Water enters a suction pool cleaner through an opening in its floor and drives a vane turbine above. This part narrows and aims that water. Datum: the floor's underside, at the middle of the opening.

- Flow: 2.2 L/s, to reach about 3 m/s.
- Opening: 34.4 mm across by 27.4 mm fore and aft, corners 10 mm. The floor is 2.5 mm thick.
- Two slots, one each side, from 18.6 to 21.7 mm off the middle and 10.6 mm long.
- Turbine axis: 47 mm above and 24 mm behind. The vanes sweep a radius of 42.5 mm.
- The pool floor is 53 mm below; leave at least 30 mm free.
- Gravel of 6 mm and wet leaves must pass.
- The owner takes it out with two fingers to clear a blockage, and it must not rattle loose.
- 20,000 a year; chlorinated water.

At 2.2 L/s, 3 m/s needs a mouth of no more than about 730 mm². A mouth of 30 x 23 mm with 8 mm corners gives 635 mm², so that the water reaches about 3.5 m/s, and leaves 2 mm of wall inside the opening. Its rounded corners give leaves less to catch on.

It is one ABS moulding. The nozzle hangs 16 mm below the floor and ends in a 2 mm flange, 35 mm above the pool floor. Two legs rise from the flange and snap through the slots. Because they start so low, there is leg to pinch, and they bend gently: 0.6 mm over 18.75 mm at 1.8 mm thickness is a strain of 1.5 x 1.8 x 0.6 / 18.75² = 0.5%.

The barbs have 0.25 mm of play above the floor, so that they latch at any tolerance, and stay more than 2.5 mm clear of the vanes. A short rib in front and one behind bear on the floor's underside and set the height.

The model, in build123d:

```python
"""Throat. Clip-in nozzle that aims the water at the turbine's front; its two legs are pinched to take it out. Origin at the floor's underside."""

import math
from build123d import *

WALL = 2.5
DRAFT = 0.6
SNAP_PLAY = 0.25                                    # behind each barb, so that it latches at any tolerance
THROAT = (34, 27)
THROAT_L = 16
FRONT = Plane.XZ             # sketches in x and z; depth runs toward the front


def tan(degrees):
    return math.tan(math.radians(degrees))


def edges_through(points):
    """A closed chain of lines; a point marked "arc" is the middle of an arc between its neighbours."""
    edges, count = [], len(points)
    for k, point in enumerate(points):
        after = points[(k + 1) % count]
        if len(point) == 2:
            edges.append(Edge.make_line(point, after) if len(after) == 2 else Edge.make_three_point_arc(point, after[:2], points[(k + 2) % count]))
    return edges


def anticlockwise(points):
    return sum(a[0] * b[1] - a[1] * b[0] for a, b in zip(points, points[1:] + points[:1])) > 0


def inset(points, by):
    """The same outline, moved inward."""
    edges, way, moved = edges_through(points), by if anticlockwise(points) else -by, []
    left = lambda edge, at: Vector(0, 0, 1).cross(edge % at)
    for before, edge in zip(edges[-1:] + edges, edges):
        a, b = left(before, 1), left(edge, 0)
        corner = edge @ 0 + (a + b) * way / (1 + a.dot(b))
        moved.append((corner.X, corner.Y))
        if edge.geom_type == GeomType.CIRCLE:
            middle = edge @ 0.5 + left(edge, 0.5) * way
            moved.append((middle.X, middle.Y, "arc"))
    return moved


def sketch(points, plane=Plane.XY, at=0):
    return plane.offset(at) * Face(Wire(edges_through(points)))


def rectangle(x0, x1, y0, y1, r=0):
    if not r:
        return [(x0, y0), (x1, y0), (x1, y1), (x0, y1)]
    c = r * (1 - math.sqrt(0.5))
    return [(x0 + r, y0), (x1 - r, y0), (x1 - c, y0 + c, "arc"), (x1, y0 + r), (x1, y1 - r), (x1 - c, y1 - c, "arc"), (x1 - r, y1),
            (x0 + r, y1), (x0 + c, y1 - c, "arc"), (x0, y1 - r), (x0, y0 + r), (x0 + c, y0 + c, "arc")]


def tapered(plane, *levels):
    """A ruled solid through (outline, height) levels; a polygon's sides are true planes."""
    if any("arc" in point for point in levels[0][0]):
        return Solid.make_loft([sketch(points, plane, at).outer_wire() for points, at in levels], ruled=True)
    rings = [[plane.from_local_coords((*point, at)) for point in points] for points, at in levels]
    sides = [[a[k - 1], a[k], b[k], b[k - 1]] for a, b in zip(rings, rings[1:]) for k in range(len(a))]
    return Solid(Shell([Face(Wire.make_polygon(corners)) for corners in (rings[0], rings[-1], *sides)]))


def prism(points, start, end, draft=DRAFT, plane=Plane.XY):
    """An extrusion that has its outline at start and leans in toward end by the draft (out, if that is negative)."""
    if not draft:
        return Solid.extrude(sketch(points, plane, start), plane.z_dir * (end - start))
    return tapered(plane, (points, start), (inset(points, abs(end - start) * tan(draft)), end))


def block(x0, x1, y0, y1, start, end, draft=DRAFT, r=0):
    return prism(rectangle(x0, x1, y0, y1, r), start, end, draft)


def pair(shape):
    return [shape, shape.mirror(Plane.YZ)]


a, b, catch, low = THROAT[0] / 2, THROAT[1] / 2, WALL + SNAP_PLAY, -THROAT_L
with BuildPart() as throat:
    add([block(-21.4, 21.4, -b - 2.2, b + 2.2, low, low - 2, r=4), block(-a, a, -b, b, WALL, low, -DRAFT, 10)])
    add([block(-0.9, 0.9, way * (b - 1), way * (b + 1.9), 0, low, -DRAFT) for way in (1, -1)])
    leg = [(19.6, low), (21.4, low), (21.62, catch), (22.3, catch), (22.25, catch + 0.75), (21.1, catch + 3.3), (20.1, catch + 3.3)]
    add(pair(prism(leg, -8, 8, 0, FRONT) & block(15, 25, -5.15, 5.15, low, 10)))
    add(block(2 - a, a - 2, 2 - b, b - 2, WALL + 1, low - 3, -DRAFT, 8), mode=Mode.SUBTRACT)

result = throat.part
```
